This is the sacrificial piece in a robot shoulder's end stop. There are two in each robot, so 600 a year, plus spares that customers fit themselves.

It sits against a flat steel face with a blind M4 thread, 6.5 mm deep. A vertical steel pin, Ø12, swings in and must first touch the pad 24 mm in front of that face. The nearest fixed surface beside the pad is 5.5 mm from its axis.

Normal overruns under motor torque press with 2.6 kN and must leave no mark that matters. A full-speed runaway brings about 85 J. The pad has to soak that up while keeping the force near 15 kN, which the steel parts around it can stand.

The pad has to be the softest thing in the stop, yet not be crushed by 2.6 kN. Ø10 fits the room with 0.5 mm to spare and gives 78.5 mm², so 2.6 kN is 33 MPa. The round pin leaves only a fine line on its end. Soft 1050-H14 yields at about 100 MPa, which puts the start of crushing near 8 kN.

In a runaway it shortens. At an average of 11.5 kN, 85 J takes about 7.4 mm of the 24 mm length; that is an estimate to be tested. The slug then swells to about Ø12 and may rub on its neighbour, but by then it is scrap anyway.

It is turned from bar in one piece with its 5 mm M4 stud, so a customer just screws in a new one, by hand only: the stud's neck yields at about 0.3 N m. A relief, Ø3 × 1.2, behind the thread lets the shoulder pull up flat on the steel.

Getting the old pad out is a miss as things stand. The medium threadlocker specified for the stud holds so short an M4 at about 0.7 N m, so the neck twists off first and leaves its stub in the blind thread. It must be changed to low-strength threadlocker, on the stud's first two turns only, which lets go at about 0.2 N m.

The part in CadQuery (millimetres):

```python
"""Stop pad. The slug that a runaway of the shoulder upsets; its stud is screwed into the steel face, which is z = 0."""

import cadquery as cq

LEAD_IN = 0.5
PAD_D = 10
PAD_LEN = 24
PAD_STUD = 5
PAD_RELIEF = (3, 1.2)


def turned(profile):
    """Revolves an outline of (diameter, z) about z."""
    outline = [(d / 2, z) for d, z in profile]
    return cq.Workplane("XZ").polyline(outline).close().revolve(360, (0, 0), (0, 1))


relief_d, relief = PAD_RELIEF
result = turned([(0, -PAD_STUD), (4 - 2 * LEAD_IN, -PAD_STUD), (4, LEAD_IN - PAD_STUD), (4, -relief), (relief_d, -relief), (relief_d, 0), (PAD_D, 0), (PAD_D, PAD_LEN), (0, PAD_LEN)])
```
